- Spread the pull of two bolts along the moulded polyester insulator at the front of a bus-bar stack. Indoor panelboard.
- Datum: the floor of a bed in that insulator, at its middle. The bed is 33.8 mm wide and 287.6 mm long.
- M8 bolts rise through the floor at ±114.3 mm along the bed. At 8 N·m each pulls about 5 kN.
- Each bolt has a conical spring washer of 22 mm and a nut, tightened with a socket 19 mm across.
- The moulding may bear at most 15 MPa under a washer. Its bolt holes are 9.4 mm.
- A plastic strip lies 9.9 mm above the floor, held at one end by a second nut on one of the bolts, and must not be lifted.
- Any metal here can be touched and is near live bars, so it must be earthed through the bolts.
- Make 2,000 a year.

Set straight on the moulding, even a flat washer would press 5,000 / 310 = 16 MPa, above the 15 allowed, and a conical one starts on its rim alone. A steel channel takes that rim and passes the force to a long bed.

- **Section.** It is 1.5 mm sheet, 33 mm wide, with legs 8.5 mm high. The legs raise the second moment of area from 9 mm⁴ for a flat strip to about 350, so the pull spreads well beyond the washers. They end 1.4 mm below the plastic strip.
- **Inside width.** 30 mm takes the 22 mm washer and the 19 mm socket.
- **Length.** 286 mm fits the bed with 0.8 mm at each end.
- **Holes.** Two of 9 mm for the bolts, and one of 13 mm in the middle.

DC01 is laser cut and bent twice, which needs no die at 2,000 a year. It is powder coated, with contact areas masked for earthing.

The model, in OpenSCAD:

```openscad
// Clamp channel.

$fn = 96;

SHEET = 1.5;  // every steel bend has an inside radius of one thickness
CLEAR = 9;  // for an M8 bolt
POLE = 38.1;
BOLT_PITCH = 3 * POLE;
STACK_BOLTS_Y = [-BOLT_PITCH, BOLT_PITCH];  // the middle hole stays empty
CHANNEL_W = 33;
CHANNEL_LONG = 286;
CHANNEL_HIGH = 8.5;
CHANNEL_HOLE = 13;
eps = 0.01;

// Upright rectangle from low to high, with its two bottom corners rounded.
module trough(w, low, high, r) {
    hull() {
        for (side = [-1, 1])
            translate([side * (w / 2 - r), low + r])
                circle(r);
        translate([-w / 2, low + r])
            square([w, high - low - r]);
    }
}

// Section of bent sheet, open at the top.
module folded(w, high, thick) {
    difference() {
        trough(w, 0, high, 2 * thick);
        trough(w - 2 * thick, thick, high + eps, thick);
    }
}

// Round holes down through the web of the channel.
module holes(places, d) {
    for (p = places)
        translate([p[0], p[1], -eps])
            cylinder(d = d, h = SHEET + 2 * eps);
}

difference() {
    rotate([90, 0, 0])
        linear_extrude(CHANNEL_LONG, center = true)
            folded(CHANNEL_W, CHANNEL_HIGH, SHEET);
    holes([for (y = STACK_BOLTS_Y) [0, y]], CLEAR);
    holes([[0, 0]], CHANNEL_HOLE);
}
```
